Under each steered corner of a 10 t cart, a cradle with two wheels swings ±3° on a pair of level pivots, and each pivot needs a support reaching down from a flat steel carrier plate whose underside is 166 mm above the pivot's axis. The support holds a bronze bush, 60 mm outside and 24 mm long, with a 70 mm flange that must seat 112 mm from the module's middle plane, facing outward; motors of 150 mm diameter lie between the two supports on the same height, and cradle plates stand 165 mm to either side of the pivot's axis. The wheels push each pivot up with 27 kN, or 35 kN with shocks, and an edge in the road can push along its axis with 15.5 kN and level across it with 23 kN at once. Eighty are made a year.

Most of the load goes straight up into the carrier plate, so a plain upright plate suits it. I cut it from 25 mm S355 by laser and weld its top edge.

That edge is 300 mm long because of the push along the axis. If one support takes all 15.5 kN, 166 mm below the weld, the moment is 2.57 kNm. Over 300 x 25 mm it gives 82 N/mm²; the push across adds 10. From there the plate tapers down to the bush, with a rounded foot that leaves 25 mm of steel below the bore.

The bush presses on the bore with 35,000 / (60 x 24) = 24 N/mm². The inner face stands 88 mm from the middle plane, 13 mm clear of the motors.

Two supports have to line up after welding, so the 60 mm bore and a 72 mm spot face, 1 mm deep, are cut in line on the weldment. Two 9 mm holes locate the plate in the welding jig. They are too small for a laser to cut cleanly in 25 mm plate, so it only marks their centres and they are drilled.

CAD program (CadQuery, mm):

```python
"""Pendulum lug: the support, lying on its inner face.

The pivot's axis is the z axis and +y is up. +z points outward; z = 0 lies 88 mm from the module's middle plane.
"""

import cadquery as cq

PLATE_T = 24
RING_Z = 340
WHEEL_D = 300
WHEEL_R = WHEEL_D / 2
CARRIER_V = RING_Z - PLATE_T - WHEEL_R
LUG_T = 25
LUG_OUTLINE = [(150, CARRIER_V), (150, 150), (50, -55)]
SPOT_FACE, SPOT_ROOM = 1, 2  # the bush's seat is cut with its bore on the weldment, 2 mm wider than the flange
JIG_HOLE = 9
LUG_JIG = (80, 115)
LUG_BORE = 60
LUG_BUSH_FLANGE_D = 70


def mirrored(right):
    """A symmetric outline from its right half, listed downward."""
    return [(-x, v) for x, v in right] + right[::-1]


def jig_holes(at):
    return [(s * at[0], at[1]) for s in (-1, 1)]


def spot_faced(outline, t, bore, seat, jig):
    """A plate with a bore at its origin, and a wider seat, cut with some room, on its upper face."""
    return (
        outline.extrude(t)
        .edges("|Z")
        .edges("<Y")
        .fillet(40)
        .faces(">Z")
        .workplane(origin=(0, 0, 0))
        .cboreHole(bore, seat + SPOT_ROOM, SPOT_FACE)
        .pushPoints(jig_holes(jig))
        .hole(JIG_HOLE)
    )


outline = cq.Workplane("XY").polyline(mirrored(LUG_OUTLINE)).close()

result = spot_faced(outline, LUG_T, LUG_BORE, LUG_BUSH_FLANGE_D, LUG_JIG)
```
